A floor robot has its power switch and charging jack in its side, and this part holds both below the surface, so that furniture can't knock them. The side wall is a cylinder of 151 mm radius about the robot's upright axis, with a window 33.1 mm wide and 27.1 high, corners of 3 mm, its middle 42.5 mm behind the axis. The rocker switch snaps into a cut-out of 19 × 12.7 mm, has a bezel of 21 × 15, stands 5.1 mm proud and reaches 17.1 behind its seat; the jack has an M8 × 1 thread, a 10 mm bezel and a nut 10 across flats, and reaches 13 mm behind; a wheel housing inside the wall comes out to 114 mm from the axis. It sees dust and daily plugging, and 60,000 are needed a year.

Two neighbours set the depth. The switch needs 17.1 mm behind its seat and the wheel housing ends at 114, so the seat must lie beyond 131 mm from the axis. I put it at 133. The wall curves away, so the cup is about 16 mm deep at its front end and 6 at its rear. I therefore put the proud rocker in front, 6 mm from the middle, and the flat jack 8 mm behind the middle. That leaves 1.5 mm between their bezels and 3.6 mm of floor between the holes.

It is an open cup in moulded ABS, with a floor of 1.5 mm for the switch's snaps and the jack's nut. The side walls are 1.7 to 1.8 mm at the floor and thin outward by the draft, so the core pulls straight out. The rim is cut to the wall's own curve and ends flush. Outside it measures 33 × 27 mm at the floor, and with the draft 0.1 to 0.3 mm is left all round for glue in the window.

The part in CadQuery (millimetres):

```python
"""Switch panel. The origin is the middle of the seat; x points to the robot's front, y up and z out through the side wall."""

import cadquery as cq

RADIUS = 151.5
WALL = 2.5
THIN = 1.5
DRAFT = 0.7
SEAM = 30
DECK = 69
PANEL_X, PANEL_Y, PANEL_Z, SWITCH_Y, JACK_Y = -133, 42.5, 49, 36.5, 50.5


def plate(w, h, r):
    return cq.Sketch().rect(w, h).vertices().fillet(r)


def outer_wall():
    """The robot's outer wall, revolved about its upright axis as seen from the seat."""
    r = RADIUS - 0.1
    return (
        cq.Workplane("XY", origin=(PANEL_Y, -PANEL_Z, PANEL_X))
        .polyline([(0, SEAM), (r, SEAM), (r - 0.55, DECK + WALL), (0, DECK + WALL)])
        .close()
        .revolve(360, (0, 0), (0, 1))
    )


cup = cq.Workplane("XY", origin=(0, 0, -THIN)).placeSketch(plate(33, 27, r=3)).extrude(20 + THIN, taper=DRAFT)
pocket = cq.Workplane("XY").placeSketch(plate(29.6, 23.4, r=1.5)).extrude(21, taper=-DRAFT)
switch = cq.Workplane("XY", origin=(PANEL_Y - SWITCH_Y, 0, -2)).rect(12.7, 19).extrude(3)
jack = cq.Workplane("XY", origin=(PANEL_Y - JACK_Y, 0, -2)).circle(8.1 / 2).extrude(3)

result = cup.cut(pocket).intersect(outer_wall()).cut(switch).cut(jack)
```
